- Locks a pool cleaner's cover to its base; one at each side. A finger opens it, and it must snap shut when the cover is pushed down.
- Datum: the pivot axis, along y; x outward, z up.
- Bearings in the cover: slots 5.5 x 5.4 mm, from y = 38 to 49 on both sides.
- Window in the cover's top: x -26.3 to +3.8, y ±35.8. The top lies at z = 7.9 above the pivot and falls outward by 7.5°. From the window's inner edge a scoop for the fingers, at least 33 mm wide there, runs on to x = -34.
- Base deck: z -59 to -56, with a slot from x = -14 to -1.6, 39 mm wide. The latch holds under the outer edge.
- Spring: 7 mm across, at x = -21, y = 41, standing from z = -18 to +4, 5 N. A 4.4 mm peg in it ends at z = -5.8.
- The inner face of the cover's outer wall is at x = 11.6, z = -42.
- Lift load: 93 N. Finger force: about 10 N.
- Sun, chlorine; 40,000 a year.

The pull of 93 N mustn't open the latch, so the hook bears on the deck right under the pivot. A leg 36 mm wide and 2.5 to 3.5 mm thick carries it. It lies 3.5 mm inside the line of pull, which bends it to about 10 MPa. The 3 mm plate beside the leg is the weaker point: if the load sits at mid-bearing, 46.5 N acts 25.5 mm beyond the leg's edge and bends the plate, 24 mm wide there, to about 33 MPa. The 5 mm trunnions then see up to 30 MPa.

The hook overlaps the deck by 3 mm. Turning the latch 6° moves it 6 mm, so it comes clear. A ramp under it swings the latch aside as the cover goes down.

A plate fills the window, with a notch 44 mm wide for the fingers and four raised arrows. A shelf holds the spring. Its peg meets the cover's at 6° and stops the latch; a nose on the leg rests on the outer wall when it is shut.

ASA stands the sun. It is injection moulded, parted through the trunnions, with one slide for hook and nose.

CAD program (CadQuery, mm):

```python
"""Latch. Its origin is the pivot axis, but the constants give places from the cleaner's middle and the floor.
The pod is the bulge of the cover that houses the latch."""

import math
import cadquery as cq

WALL = 3  # of the cover, the base's deck and the latch's plate
DRAFT = 1
DECK_Z = 83
POD_X = 194
POD_NOSE = 202
POD_Y = 67.5
POD_DRAFT = 1.5
POD_TOP_X = 190
POD_TOP_Z = 146.5
POD_SLOPE = 7.5
LATCH_X0, LATCH_X1, LATCH_Y = 160.5, 191, 36  # the window
WELL_X = 172
WELL_Y = 24
MARKS = 4
MARK_PITCH = 14
LATCH_PIVOT_X, LATCH_PIVOT_Z, TRUNNION_D, TRUNNION_END, LATCH_SWING = 187, 139, 5, 47.5, 6
LEG_X, LEG_T, LEG_W, HOOK = 185, 3, 36, 3.5
SPRING_AT = (166, 41)
SPRING_FOOT = 121
SPRING_L = 22
SPIGOT_D, SPIGOT_H = 4.4, (SPRING_L - (LATCH_PIVOT_X - SPRING_AT[0] + 2) * math.sin(math.radians(LATCH_SWING))) / 2  # they meet when the latch is open


def tan(angle):
    return math.tan(math.radians(angle))


def drafted(outline, z0, z1, draft=DRAFT):
    """A prism from z0 to z1 that narrows by the draft. outline(inset) gives its section as a wire."""
    inset = abs(z1 - z0) * tan(draft)
    sections = [outline(0).moved(cq.Location((0, 0, z0))), outline(inset).moved(cq.Location((0, 0, z1)))]
    return cq.Workplane(obj=cq.Solid.makeLoft(sections, True))


def oblong(w, l, r):
    wire = cq.Workplane("XY").rect(w, l).val()
    return wire.fillet2D(r, wire.Vertices())


def block(w, l, r, z0, z1, draft=DRAFT, at=(0, 0)):
    """A box with round corners, w x l at z0, that narrows toward z1."""
    return drafted(lambda i: oblong(w - 2 * i, l - 2 * i, max(r - i, 0.3)), z0, z1, draft).translate((*at, 0))


def pod_wall_x(y, z):
    """Where the outside of a pod's bowed wall lies."""
    radius = (POD_Y ** 2 + (POD_NOSE - POD_X) ** 2) / (2 * (POD_NOSE - POD_X))
    return POD_NOSE - radius + math.sqrt((radius - (z - DECK_Z) * tan(POD_DRAFT)) ** 2 - y * y)


def finger_well(grow, z0, z1):
    """The notch in a latch, open toward the cleaner's middle."""
    def outline(inset):
        x, y = WELL_X - LATCH_PIVOT_X + grow - inset, WELL_Y + grow - inset
        return (
            cq.Workplane("XY")
            .moveTo(x - 14, -y)
            .threePointArc((x, 0), (x - 14, y))
            .lineTo(-50, y)
            .lineTo(-50, -y)
            .close()
            .val()
        )
    return drafted(outline, z0, z1)


LATCH_TOP = cq.Plane(
    origin=(POD_TOP_X - LATCH_PIVOT_X, 0, POD_TOP_Z - LATCH_PIVOT_Z),
    xDir=(1, 0, -tan(POD_SLOPE)),
    normal=(tan(POD_SLOPE), 0, 1),
)
PLATE_X0, PLATE_X1, LATCH_FLOOR = LATCH_X0 + 0.5 - LATCH_PIVOT_X, LATCH_X1 - 1.2 - LATCH_PIVOT_X, SPRING_FOOT - LATCH_PIVOT_Z
HOOK_Z, LATCH_EAVE = DECK_Z - WALL - 0.4 - LATCH_PIVOT_Z, 4.3
SHELF_X, SHELF_W = SPRING_AT[0] + 1.2 - LATCH_PIVOT_X, 11  # the spring's shelf


def above_top(offset=0):
    """All that lies above the latch's sloping top, or above a plane parallel to it."""
    return cq.Workplane(LATCH_TOP).workplane(offset=offset).rect(200, 200).extrude(100)


def under_plate():
    """The latch plate's outline, carried down with draft."""
    return block(PLATE_X1 - PLATE_X0, 2 * LATCH_Y - 1, 1.8, 16, LATCH_FLOOR - 2.5, 0.6, at=((PLATE_X0 + PLATE_X1) / 2, 0))


leg, spring = LEG_X - LATCH_PIVOT_X, (SPRING_AT[0] - LATCH_PIVOT_X, SPRING_AT[1])
nose = pod_wall_x(1, DECK_Z + 14) - WALL - LATCH_PIVOT_X

# under the plate, between two cheeks
jambs = finger_well(2.5, 16, LATCH_FLOOR - 4).cut(block(80, 2 * WELL_Y - 8, 1, LATCH_FLOOR - 5, 17))  # between them the fingers reach under the plate
eave = cq.Workplane("XY", origin=(leg - 1, -LATCH_Y, LATCH_EAVE)).box(11 - leg, 2 * LATCH_Y, 16 - LATCH_EAVE, centered=False)
hollow = (
    block(60, 2 * LATCH_Y - 5.6, 1, LATCH_FLOOR - 3, 16, 0.5)
    .cut(above_top(-WALL))
    .cut(jambs)
    .cut(eave)
)

latch = (
    under_plate()
    .cut(hollow)
    .union(block(LEG_T + 0.7, LEG_W, 0.5, 12, HOOK_Z - 8, 0.5, at=(leg - LEG_T / 2, 0)))
    .cut(above_top())
    .cut(finger_well(0, 16, LATCH_FLOOR - 4))
)

for start in (LATCH_Y - 2, -TRUNNION_END):
    latch = latch.union(
        cq.Workplane("XZ").workplane(offset=start).circle(TRUNNION_D / 2).extrude(TRUNNION_END - LATCH_Y + 2)
    )

spigot = cq.Solid.makeCone(SPIGOT_D / 2, SPIGOT_D / 2 - SPIGOT_H * tan(1), SPIGOT_H, cq.Vector(*spring, LATCH_FLOOR))
latch = (
    latch
    .union(block(SHELF_W + 0.6, 1.6, 0.3, LATCH_FLOOR, 6, 0.5, (SHELF_X, LATCH_Y - 1.05)))
    .union(block(SHELF_W, 12, 1, LATCH_FLOOR, LATCH_FLOOR - 3.5, at=(SHELF_X, spring[1] - 1.5)))
    .union(cq.Workplane(obj=spigot))
)

# hook
latch = latch.union(
    cq.Workplane("XZ")
    .polyline([(leg - 1, HOOK_Z), (leg - 1, HOOK_Z - 8), (leg - 0.3, HOOK_Z - 8), (leg + HOOK, HOOK_Z - 1), (leg + HOOK, HOOK_Z)])
    .close()
    .extrude(LEG_W / 2 - 2, both=True)
)

# the nose that rests on the pod's wall
latch = latch.union(
    cq.Workplane("XZ")
    .polyline([(leg - 1, HOOK_Z + 10), (nose, HOOK_Z + 17), (nose - 0.1, HOOK_Z + 21), (leg - 1, HOOK_Z + 40)])
    .close()
    .extrude(1.1, both=True)
)

# raised arrows for the finger
arrow = cq.Face.makeFromWires(
    cq.Wire.makePolygon([cq.Vector(6, -5.5, 0), cq.Vector(6, 5.5, 0), cq.Vector(-5, 0, 0)], close=True),
    [cq.Wire.makePolygon([cq.Vector(4.7, -3.3, 0), cq.Vector(4.7, 3.3, 0), cq.Vector(-2, 0, 0)], close=True)],
)
for i in range(MARKS):
    place = cq.Location(LATCH_TOP) * cq.Location((-8.5, (i - (MARKS - 1) / 2) * MARK_PITCH, 0))
    mark = cq.Solid.extrudeLinear(arrow.moved(place), cq.Vector(0, 0, 0.8))
    latch = latch.union(cq.Workplane(obj=mark))

result = latch
```
